- Body of a servo motor: it holds the stator, joins both end shields and sheds about 255 W to the front shield and to still air at 40 C, in coolant spray.
- Datum: shaft axis, z = 0 at the rear end; front end at z = 210.
- Stator core: steel, 165 across, z = 48 to 176, put in from the front. It reacts 70 N m and runs near 100 C. Two 5 mm spring pins enter it from -y at x = ±7, z = 140.
- Shield spigots, 8 long with O-rings: 165.9 across in front, 161.9 at the rear.
- At each end: M8 screws at (-47.5, -78.5) and its three quarter turns; a 5 mm dowel at (-47.5, 78.5).
- Side -y: a 41 square socket base centred at z = 20.5, with M4 screws at x ±12, z ±5 from there, an earth screw M4 at x = -8, z = 32.8, and an 18 mm lead bush. A 40 x 41 label at z = 140.
- M12 bolts with 24 mm washers pass at (±70.7, ±70.7).
- Outside limit: 180 square. 3,000 a year.

The bolts take the corners and the shield screws need metal beside the bore, so the section is a cross, 178 across with arms 115 wide. It is the same over its whole length, which suits an extrusion in 6063-T6: no draft, and cooling grooves at no extra step. The deeper grooves follow the bore and leave at least 86.5 mm of radius at their floors. Side -y keeps a flat strip about 60 wide for base and label.

The bore steps down from 166 through the core's seat to 162, so the core drops in from the front onto a shoulder. An undercut lets it sit square.

Aluminium outgrows the steel core, and a 0.08 mm shrink fit is lost near 63 C. It therefore only centres the core, on a land of 14 to 16 mm at each end. Between them a bed 165.2 across takes epoxy cured at 130 C, which stays pressed below that heat. The bores open with lead-ins for the O-rings.

The model, in CadQuery:

```python
"""Housing."""

import math
import cadquery as cq

COVER_L = 51
RIM_T = 14
HOUSING_L = 210
HOUSING_Z = COVER_L + RIM_T
LEAD_IN, SEAL_LEAD = 0.6, 1.6  # a bore that takes an O-ring opens at 20 degrees
TAP_DRILL = {3: 2.5, 4: 3.3, 8: 6.8}
HOUSING_W, ARM_W, NOTCH_R, EDGE_R = 178, 115, 12, 0.5
GROOVE_PITCH, GROOVE_W, GROOVE_DEPTH = 6.5, 4.5, 2
DEEP_GROOVES, GROOVES = 5, 8  # on each half of a side; the deep ones follow the wall
WALL_R, ROOT_R = 86.5, 1.5  # under the deep grooves, and in their corners
FLANK_GROOVES = (76.75, 83.25)
REAR_BORE = 162
FRONT_BORE = 166
SHRINK_FIT, SEAT_LAND, BOND_LINE = 0.08, 16, 0.1  # a land at each end of the seat centres the core; the epoxy's bed lies between them
UNDERCUT_D, UNDERCUT_W = 165.6, 2  # lets the core down on its shoulder
PIN_D = 5
PIN_X = 7
SHIELD_SCREW = (-47.5, -78.5)
SHIELD_TAP = 22
SHIELD_DRILL = 27
DOWEL_AT = (-47.5, 78.5)
DOWEL_D = 5
DOWEL_IN = 8
PLATE_Z = 205
CORE_L = 128
CORE_Z = 113
STATOR_D = 165
POWER_Z = 85.5
LEAD_HOLE = 18
BASE_SCREWS = (24, 10)
EARTH_AT = (-8, 12.3)


def lean(height, degrees):
    return abs(height) * math.tan(math.radians(degrees))


def pinwheel(x, y):
    return [(x, y), (-y, x), (-x, -y), (y, -x)]


SHIELD_SCREWS = pinwheel(*SHIELD_SCREW)
CORE_PINS = [(side * PIN_X, PLATE_Z) for side in (1, -1)]


def outline(corners):
    """A closed profile through square corners (x, y, radius)."""
    points, ends = [cq.Vector(x, y) for x, y, _ in corners], []
    for k, (_, _, radius) in enumerate(corners):
        here = points[k]
        back = (points[k - 1] - here).normalized()
        on = (points[(k + 1) % len(points)] - here).normalized()
        ends.append((here + back * radius, here + on * radius))
    profile = cq.Workplane("XY").moveTo(ends[-1][1].x, ends[-1][1].y)
    for start, end in ends:
        profile = profile.lineTo(start.x, start.y).tangentArcPoint((end.x, end.y), relative=False)
    return profile.close()


def turned(section):
    """A round piece from half its section, as (radius, z)."""
    return cq.Workplane("XZ").polyline(section).close().revolve(360, (0, 0, 0), (0, 1, 0))


def tapped(size, thread, drilled):
    """Half the section of a blind tapped hole that goes down from z = 0."""
    core = TAP_DRILL[size] / 2
    return [(0, 0), (size / 2, 0), (size / 2, -thread), (core, -thread), (core, -drilled), (0, -drilled - lean(core, 20))]


def housing_side(plate_side):
    """Corners of half an arm of the extrusion, from the notch to the middle of its side at +y."""
    half, flank = HOUSING_W / 2, ARM_W / 2
    corners = []
    for y in FLANK_GROOVES:
        corners += [(flank, y - GROOVE_W / 2), (flank - GROOVE_DEPTH, y - GROOVE_W / 2), (flank - GROOVE_DEPTH, y + GROOVE_W / 2), (flank, y + GROOVE_W / 2)]
    corners.append((flank, half))
    for k in range(GROOVES, DEEP_GROOVES - 1 if plate_side else 0, -1):
        outer, inner = k * GROOVE_PITCH + GROOVE_W / 2, k * GROOVE_PITCH - GROOVE_W / 2
        floor, root = (round(math.sqrt(WALL_R**2 - inner**2), 1), ROOT_R) if k <= DEEP_GROOVES else (half - GROOVE_DEPTH, EDGE_R)
        corners += [(outer, half), (outer, floor, root), (inner, floor, root), (inner, half)]
    return [(*corner, EDGE_R)[:3] for corner in corners]


def housing_corners():
    corners = []
    for quarter in range(4):
        side = housing_side(plate_side=quarter == 2)
        corners.append((*pinwheel(ARM_W / 2, ARM_W / 2)[quarter], NOTCH_R))
        corners += [(*pinwheel(x, y)[quarter], r) for x, y, r in side + [(-x, y, r) for x, y, r in reversed(side)]]
    return corners


def housing_bore():
    """From the front: register, stator seat down to its shoulder, rear register, as (radius, z)."""
    seat, shoulder = (STATOR_D - SHRINK_FIT) / 2, CORE_Z - HOUSING_Z
    front, rear = FRONT_BORE / 2, REAR_BORE / 2
    return [(front + LEAD_IN, HOUSING_L), (front, HOUSING_L - SEAL_LEAD), (front, shoulder + CORE_L + 4), (seat, shoulder + CORE_L + 2), (seat, shoulder), (rear, shoulder), (rear, SEAL_LEAD), (rear + LEAD_IN, 0)]


def epoxy_bed():
    """From the front, as (radius, z)."""
    seat, bed = (STATOR_D - SHRINK_FIT) / 2, STATOR_D / 2 + BOND_LINE
    rear, front = CORE_Z - HOUSING_Z + SEAT_LAND, CORE_Z - HOUSING_Z + CORE_L - SEAT_LAND
    return [(seat - BOND_LINE, front + 1), (bed, front - 1), (bed, rear + 1), (seat - BOND_LINE, rear - 1)]


housing = (
    outline(housing_corners())
    .extrude(HOUSING_L)
    .cut(turned([(0, HOUSING_L), *housing_bore(), (0, 0)]))
    .cut(turned(epoxy_bed()))
    .cut(cq.Workplane("XY", origin=(0, 0, CORE_Z - HOUSING_Z)).circle(UNDERCUT_D / 2).extrude(UNDERCUT_W))
)

tapped_hole = turned(tapped(8, SHIELD_TAP, SHIELD_DRILL))
for x, y in SHIELD_SCREWS:
    housing = housing.cut(tapped_hole.translate((x, y, HOUSING_L)))
    housing = housing.cut(tapped_hole.mirror("XY").translate((x, y, 0)))

for z in (0, HOUSING_L):
    housing = housing.cut(cq.Workplane("XY", origin=(*DOWEL_AT, z)).circle(DOWEL_D / 2).extrude(DOWEL_IN + 1, both=True))

# way for the leads, threads for the socket base and the earth screw, holes for the core's pins
strip_holes = (
    cq.Workplane("XZ", origin=(0, -HOUSING_W / 2, POWER_Z - HOUSING_Z))
    .circle(LEAD_HOLE / 2)
    .pushPoints([(i * BASE_SCREWS[0] / 2, j * BASE_SCREWS[1] / 2) for i in (1, -1) for j in (1, -1)] + [EARTH_AT])
    .circle(4 / 2)
    .pushPoints([(x, z - POWER_Z) for x, z in CORE_PINS])
    .circle(PIN_D / 2)
    .extrude(-12)
)

result = housing.cut(strip_holes)
```
